Forty housings a year are needed to carry the drive shafts of a tracked robot through its hull. Measured from the hull side's outer face, two 6206 bearings (62 × 16 mm) lie from 35 to 19 mm inside and from 32 to 48 mm outside, and a 62 × 7 mm shaft seal from 50 to 57 mm outside. The hull side is 5 mm thick with a 72.4 mm bore; behind it a reducer's 72.1 mm bore reaches 39 mm inside. Four M8 screws on a 105 mm circle pass through the hull into the reducer. Outside, a 6 mm beam plate with an 80.6 mm bore must be centred from 47 to 53 mm, and a turning hub starts at 62 mm, with the heads of its bolts, on a 90 mm circle, reaching in to 59.5 mm. The track pulls sideways on the shaft with up to 1,850 N, 100 mm outside the hull, in mud and water.

The bearings sit 67 mm apart and the pull acts 60 mm beyond the outer one. So the outer seat carries 1.9 × 1,850 = 3.5 kN and the inner one 1.7 kN the other way. Both seats must be in line, which one turned body of C45 gives: it is turned in two chuckings, and then both 62 mm seats are ground in line, 0.012 mm under size for a press fit.

Outside, each diameter serves one neighbour. A 72 mm spigot centres in the reducer, with 5 mm of wall round the inner bearing. A flange of 126 × 10 mm bears on the hull and takes the four screws. An 80 mm nose centres the beam plate, and its 9 mm wall backs the more heavily loaded bearing.

The bore narrows to 56 mm between the bearings, which leaves a shoulder for each. The outer seat runs on to the end face, so the seal uses the same ground bore.

The part in CadQuery (millimetres):

```python
"""Bearing housing. Its inner end lies at z = 0 and z points out of the hull, whose outer face is at z = 38.
housing_x and main_bearings are measured from the robot's middle, 160 mm inside that face."""

import cadquery as cq

clear_of = {3: 3.4, 4: 4.5, 5: 5.5, 6: 6.6, 8: 9, 10: 11, 12: 13}
lead_in = 0.8
tight = 0.012
housing_x, housing_l, spigot_d, spigot_l, flange_d, flange_t, nose_d, housing_pcd = 122, 96, 72, 38, 126, 10, 80, 105
main_seat, main_bearing_w, housing_shoulder, main_bearings = 62, 16, 56, (125, 192)  # 6206; the outer one bears 1.9 times the track's pull


def housing_profile():
    first, second = main_bearings[0] + main_bearing_w - housing_x, main_bearings[1] - housing_x
    seat = (main_seat - tight) / 2
    return [(seat, 0), (spigot_d / 2, 0), (spigot_d / 2, spigot_l), (flange_d / 2, spigot_l), (flange_d / 2, spigot_l + flange_t), (nose_d / 2, spigot_l + flange_t),
            (nose_d / 2, housing_l), (seat, housing_l), (seat, second), (housing_shoulder / 2, second), (housing_shoulder / 2, first), (seat, first)]


housing = (
    cq.Workplane("XZ")
    .polyline(housing_profile())
    .close()
    .revolve(360, (0, 0, 0), (0, 1, 0))
)
housing = housing.faces("<Z or >Z").edges().chamfer(lead_in)
housing = housing.edges(cq.selectors.RadiusNthSelector(-1)).edges(">Z").chamfer(lead_in)

bolt_holes = (
    cq.Workplane("XY", origin=(0, 0, spigot_l))
    .polarArray(housing_pcd / 2, 45, 360, 4)
    .circle(clear_of[8] / 2)
    .extrude(flange_t)
)

result = housing.cut(bolt_holes)
```
